Design the back and roof of a robot's control cabinet for damp food halls, 300 a year. Heights are from the floor, x from the lifting column's axis.

It stands on the deck at 194 mm, with its back face at x 1,085, and is 724 mm wide over two side panels. At x 131.5 it must meet the front roof across a 3 mm seam, there 934 mm high and rising rearward at 27 degrees. The column, 275 mm square, passes through that seam with 5 mm clearance. The arm sweeps above 1,170 mm.

Operators stand behind it. The roof carries a touch panel (opening 170 x 250, M4 at 186 x 266) and three 22 mm controls. The back carries a 22 mm main switch, a mains inlet (45 mm hole, M4 at 60 square), a 20 mm gland and a pendant holder with two M4 screws 100 apart. You place these. Water must run off.

One sheet from deck to seam leaves no other joint across the roof for water to enter. It is 2 mm steel, laser-cut flat with all openings, then rolled at two places.

The front slope carries on at 27 degrees to a ridge at x 520, about 1,125 mm high, which stays under the arm. Behind it the roof falls at 20 degrees: steep enough to drain, and a desk for the touch panel, with the controls beside it. Inner radii of 80 mm at the ridge and 120 at the eave wipe clean and need only rolls, no special tool.

The rear end of the column's opening is cut into the front edge. Water on the front slope runs down toward this opening and the seam. So a steel angle, 8 mm high and 297 long, is welded across the slope just behind the opening and leads the water round the column, and the seam is backed with steel strips and filled with MS polymer. Screen, inlet and pendant holder get 5.4 mm holes for self-clinching M4 nuts, since 2 mm sheet is too thin for a good thread. The skin is welded to its side panels and powder-coated with them.

CAD program (build123d, mm):

```python
"""Rear skin."""

import math
from types import SimpleNamespace as Sizes
from build123d import *

CLEARANCE = {2.5: 2.9, 3: 3.4, 4: 4.5, 5: 5.5, 6: 6.6, 8: 9, 12: 13.5}
COUNTERBORE = {2.5: 5, 3: 6.5, 4: 8, 5: 10, 6: 11, 8: 15}
CLINCH_HOLE = 5.4  # for self-clinching nuts M4
DRILL_POINT = 118
RAIL = 80
BEAM_H = 110
DECK_T = 4
DECK = BEAM_H + RAIL + DECK_T
CABINET_W, SHEET = 724, 2
NOSE_CENTRE, NOSE_R = (-150, 445), 308
FRONT_SLOPE, REAR_SLOPE = 27, 20
RIDGE_X, RIDGE_R, BACK_X, BACK_R = 520, 80, 1085, 120
SEAM_X, SEAM_GAP = 130, 3
BUSH_D = 22
NOSE_GLAND = 20
COLUMN_GAP = 5
SCREEN_AT = (290, 0)
SCREEN_HOLE = (170, 250)
SCREEN_SCREWS = (186, 266)
STOP_AT, RELEASE_AT, MODE_AT = (400, 230), (400, -230), (330, -230)
CRADLE_AT = (130, 600)
CRADLE = (160, 110, 2)
CRADLE_SCREWS = 100
PENDANT_GLAND = (130, 450)
SWITCH_AT, MAINS_AT = (-200, 700), (-200, 300)  # in the back wall
INLET_SCREWS = 60
INLET_HOLE = 45
SLEEVE = 275
X, Y, Z = Vector(1, 0, 0), Vector(0, 1, 0), Vector(0, 0, 1)
CUT = Mode.SUBTRACT


def sin(a):
    return math.sin(math.radians(a))


def cos(a):
    return math.cos(math.radians(a))


def tan(a):
    return math.tan(math.radians(a))


def corners(a, b):
    return [(x, y) for x in (-a / 2, a / 2) for y in (-b / 2, b / 2)]


def outline(points, plane=Plane.XY):
    with BuildSketch(plane) as sketch:
        with BuildLine():
            Polyline(*points, close=True)
        make_face()
    return sketch.sketch


def half_section(points):
    """Radius and height, to be revolved about z."""
    return outline(points, Plane.XZ)


def folded(points, t, radii, plane=Plane.XY):
    """The section of a sheet that lies left of a path, with these inner bend radii."""
    path = [Vector(p) for p in points]
    left = [Z.cross(b - a).normalized() for a, b in zip(path, path[1:])]
    other = [p + (m + n) * (t / (1 + m.dot(n))) for p, m, n in zip(path, left[:1] + left, left + left[-1:])]
    with BuildSketch(plane) as sketch:
        with BuildLine():
            Polyline(*path, *other[::-1], close=True)
        make_face()
        for k, r in enumerate(radii, 1):
            outer, inner = (path, other) if left[k - 1].cross(left[k]).Z > 0 else (other, path)
            fillet(sketch.vertices().sort_by_distance(inner[k])[0], r)
            fillet(sketch.vertices().sort_by_distance(outer[k])[0], r + t)
    return sketch.sketch


def drilled(spots, way, d, depth, **more):
    """Holes that enter at the spots and run along the way."""
    return Sizes(**{**dict(spots=[Vector(p) for p in spots], way=way, d=d, depth=depth, through=True, tap=0, ream=0, size_depth=depth, sink=None, cone=0), **more})


def cleared(spots, way, m, depth, sunk=False):
    return drilled(spots, way, CLEARANCE[m], depth, sink=(COUNTERBORE[m], m + 0.5) if sunk else None)


def clinched(spots, way):
    return drilled(spots, way, CLINCH_HOLE, SHEET)


def make_holes(*sets):
    """Cuts sets of holes into the piece that is being built."""
    for h in sets:
        r = (h.tap or h.ream or h.d) / 2
        mouth = [(h.sink[0] / 2, 0), (h.sink[0] / 2, -h.sink[1]), (r, -h.sink[1])] if h.sink else [(h.cone / 2, 0), (r, r - h.cone / 2)] if h.cone else [(r, 0)]
        rest = [(h.d / 2, -h.size_depth), (h.d / 2, -h.depth)] if h.size_depth < h.depth else []
        end = [*rest, (0, -h.depth - (0 if h.through else h.d / 2 / tan(DRILL_POINT / 2)))]
        tool = Solid.revolve(half_section([(0, 0), *mouth, (r, -h.size_depth), *end]).face(), 360, Axis.Z)
        with Locations(*[Location(Plane(p, z_dir=-h.way)) for p in h.spots]):
            add(tool, mode=CUT)


HALF_W = CABINET_W / 2


def nose_point(angle, inset=0):
    return NOSE_CENTRE[0] + (NOSE_R - inset) * cos(angle), NOSE_CENTRE[1] + (NOSE_R - inset) * sin(angle)


ROOF_X, ROOF_Z = nose_point(90 + FRONT_SLOPE)
ROOF = Plane((ROOF_X, 0, ROOF_Z), x_dir=(cos(FRONT_SLOPE), 0, sin(FRONT_SLOPE)), z_dir=(-sin(FRONT_SLOPE), 0, cos(FRONT_SLOPE)))
RIDGE_Z = ROOF_Z + (RIDGE_X - ROOF_X) * tan(FRONT_SLOPE)
EAVE_Z = RIDGE_Z - (BACK_X - RIDGE_X) * tan(REAR_SLOPE)
DESK = Plane((RIDGE_X, 0, RIDGE_Z), x_dir=(cos(REAR_SLOPE), 0, -sin(REAR_SLOPE)), z_dir=(sin(REAR_SLOPE), 0, cos(REAR_SLOPE)))
BACK = Plane((BACK_X, 0, 0), x_dir=Y, z_dir=X)
REAR_START = SEAM_X + SEAM_GAP / 2


def up_roof(x, inset=0):
    """How far up the front slope x lies, at this depth under the skin."""
    return (x - ROOF_X - inset * sin(FRONT_SLOPE)) / cos(FRONT_SLOPE)


def roof_point(x, inset=0):
    p = ROOF.from_local_coords((up_roof(x, inset), 0, -inset))
    return p.X, p.Z


def column_opening(gap, plane):
    with BuildSketch(plane) as sketch:
        with Locations((up_roof(0), 0)):
            RectangleRounded((SLEEVE + 2 * gap) / cos(FRONT_SLOPE), SLEEVE + 2 * gap, max(gap - 2, 1))
    return sketch.sketch


def cradle_holes():
    return cleared([(side * CRADLE_SCREWS / 2, CRADLE[1] - 20, CRADLE[2]) for side in (-1, 1)], -Z, 4, CRADLE[2])


def rear_skin_holes():
    return [clinched([DESK.from_local_coords((SCREEN_AT[0] + x, SCREEN_AT[1] + y)) for x, y in corners(*SCREEN_SCREWS)], -DESK.z_dir),
            clinched([BACK.from_local_coords((MAINS_AT[0] + x, MAINS_AT[1] + y)) for x, y in corners(INLET_SCREWS, INLET_SCREWS)], -X),
            clinched([BACK.from_local_coords((CRADLE_AT[0] + p.X, CRADLE_AT[1] + p.Y)) for p in cradle_holes().spots], -X)]


with BuildPart() as skin:
    path = [(BACK_X, DECK), (BACK_X, EAVE_Z), (RIDGE_X, RIDGE_Z), roof_point(REAR_START)]
    extrude(folded(path, SHEET, [BACK_R, RIDGE_R], Plane.XZ), HALF_W, both=True)
    extrude(column_opening(COLUMN_GAP, ROOF), -SHEET, mode=CUT)
    with BuildSketch(DESK):
        with Locations(SCREEN_AT):
            RectangleRounded(*SCREEN_HOLE, 3)
        with Locations(STOP_AT, RELEASE_AT, MODE_AT):
            Circle(BUSH_D / 2 + 0.25)
    extrude(amount=-SHEET, mode=CUT)
    make_holes(drilled([BACK.from_local_coords(SWITCH_AT)], -X, BUSH_D + 0.5, SHEET), drilled([BACK.from_local_coords(MAINS_AT)], -X, INLET_HOLE, SHEET),
               drilled([BACK.from_local_coords(PENDANT_GLAND)], -X, NOSE_GLAND + 0.5, SHEET), *rear_skin_holes())

result = skin.part
```
